Two brackets hold the plastic screen housing on top of a delivery robot, and each takes half of a person's push, about 40 N level at the housing's screws; 600 a year. From the front one of two M4 fixing points in the floor of the lid's well, the other lies 20 mm behind, a computer's flange ends 12 mm ahead and the well's rear wall rises 68 mm behind. The housing's back slopes at 41.5 degrees, with its inner face 119.6 mm above the floor at 60 mm behind the datum and rising forwards, and its M4 screws come in from outside 50 and 68 mm up the slope, which is 50.6 and 37.1 mm behind the datum.

Floor and sloping back can be joined by one strip with two bends: a foot 70 mm long, an upright, and a short leg that lies flat against the housing's inside. The upright's rear face stands 60 mm behind the datum, 8 mm clear of the well's wall, and the foot ends 2 mm short of the computer.

The strip is 26 x 3 mm 5052. The weakest section is the foot at the screw nearer the bend, where a 4.5 mm hole leaves 21.5 mm. With 40 N at about 132 mm, the stress there is 5300 / 32 = 164 MPa, below the yield of about 193.

The leg has two 5.4 mm holes for M4 clinch nuts, because nobody can hold a nut inside the closed housing. Both bends have a 3 mm inside radius.

The part in build123d (millimetres):

```python
"""Pod bracket, for the screen housing.

Drawn at its place along the robot and its height above the ground: the front fixing point, on the well's floor,
is at y = 140, z = 1044. y runs to the rear, z up, and x = 0 is the middle of the strip.
"""

import math
from build123d import *

WALL = 3
CABIN_Z = 499
CABIN_PITCH = 380
SCREEN_Y, SCREEN_Z, SCREEN_TILT = 69, 1154, 26
POD_ABOVE = 105
POD_HEEL_Y = 230
POD_HEEL_Z = 1141
POD_BRACKET_W = 26
POD_BRACKET_T = 3
POD_BRACKET_Y = 200
POD_FOOT_L = 70
POD_SCREWS_V = (50, 68)
POD_FOOT_SCREWS_Y = (140, 160)
PLATE_IN = 158
PLATE_T = 4
CLEAR = {3: 3.4, 4: 4.5, 6: 6.6, 8: 9}
CLINCH = {4: (5.4, 7.9, 2), 6: (8.7, 11, 4)}  # shank, body, height
PLATE_OUT = PLATE_IN + PLATE_T
UPPER_Z = CABIN_Z + CABIN_PITCH
ROOF_Z = UPPER_Z + PLATE_OUT
WELL_Z = ROOF_Z + WALL


def sind(angle):
    return math.sin(math.radians(angle))


def cosd(angle):
    return math.cos(math.radians(angle))


def beside(rows, t):
    """The line that runs t to the right of rows (u, v, radius), with concentric blends."""
    ways = [(Vector(b[:2]) - Vector(a[:2])).normalized() for a, b in zip(rows, rows[1:])]
    out = []
    for (u, v, radius), a, b in zip(rows, [ways[0], *ways], [*ways, ways[-1]]):
        shift = Vector(a.Y + b.Y, -a.X - b.X) * (t / (1 + a.dot(b)))
        out.append((u + shift.X, v + shift.Y, radius and radius + math.copysign(t, a.cross(b).Z)))
    return out


def bent_section(rows, t):
    """Section of bent sheet: rows (u, v, radius) give one face, and the metal lies t to their right."""
    with BuildSketch() as section:
        line = [*rows, *beside(rows, t)[::-1]]
        add(Face(Wire.make_polygon([row[:2] for row in line])))
        for u, v, radius in line:
            if radius:
                fillet(section.vertices().sort_by_distance((u, v, 0))[0], radius)
    return section.sketch


POD_FACE = Plane((0, SCREEN_Y, SCREEN_Z), (1, 0, 0), (0, -sind(SCREEN_TILT), cosd(SCREEN_TILT)))
POD_RIDGE = POD_FACE.from_local_coords((0, POD_ABOVE, 0))
BACK_TILT = math.degrees(math.atan2(POD_RIDGE.Z - POD_HEEL_Z, POD_HEEL_Y - POD_RIDGE.Y))
POD_BACK = Plane((0, POD_HEEL_Y, POD_HEEL_Z), (-1, 0, 0), (0, sind(BACK_TILT), cosd(BACK_TILT)))


def pod_bracket_rows():
    inside = POD_BACK.offset(-WALL)
    knee = inside.from_local_coords((0, (inside.origin.Y - POD_BRACKET_Y) / cosd(BACK_TILT), 0))
    tip = inside.from_local_coords((0, POD_SCREWS_V[1] + 8, 0))
    return [(tip.Y, tip.Z, 0), (knee.Y, knee.Z, 2 * POD_BRACKET_T), (POD_BRACKET_Y, WELL_Z, 2 * POD_BRACKET_T), (POD_BRACKET_Y - POD_FOOT_L, WELL_Z, 0)]


with BuildPart() as bracket:
    with BuildSketch(Plane.YZ):
        add(bent_section(pod_bracket_rows(), POD_BRACKET_T))
    extrude(amount=POD_BRACKET_W / 2, both=True)
    with Locations([(0, y, WELL_Z) for y in POD_FOOT_SCREWS_Y]):
        Cylinder(CLEAR[4] / 2, 4 * POD_BRACKET_T, mode=Mode.SUBTRACT)
    with Locations([POD_BACK.offset(-WALL) * Pos(0, v) for v in POD_SCREWS_V]):
        Cylinder(CLINCH[4][0] / 2, 4 * POD_BRACKET_T, mode=Mode.SUBTRACT)

result = bracket.part
```
